Users of an electrophoresis tank must be warned of up to 150 V before they open its lid. The lid needs a printed electrical warning sign, in the usual yellow triangle, near each front corner.

- The surface is flat, smooth polycarbonate. Measured from the lid's centre, the free area runs from 101 to 128 mm sideways and from 20 to 83 mm forwards.
- The sign should be as large as that width sensibly allows.
- Hands in wet gloves rub across it daily. It meets buffer splashes and rinsing at 60 °C with mild detergent.
- It must not peel at its edges or catch a glove.
- Quantity: 6,000 a year.

The free strip is 27 mm wide, and that settles the size. I take an equilateral triangle of 27 mm side and round its corners to 1.5 mm, which brings it down to 24.8 mm wide and 21.9 mm high. Centred in the strip, it keeps about 1 mm clear on each side.

The rounding does a second job: a sharp 60° point is where a label starts to lift under a wet glove.

The material is yellow self-adhesive PVC film, 0.2 mm thick. It stands water and detergent, and its edge is too thin to catch. A steel-rule die cuts the outline in one stroke after printing, and bends easily to the rounded corners.

The model, in build123d:

```python
"""Warning label."""

from math import cos, radians
from build123d import *

LABEL_SIDE = 27
LABEL_R = 1.5
LABEL_T = 0.2

with BuildPart() as label:
    with BuildSketch() as outline:
        RegularPolygon(LABEL_SIDE / 2 / cos(radians(30)), 3, rotation=90)
        fillet(outline.vertices(), LABEL_R)
    extrude(amount=LABEL_T)

result = label.part
```
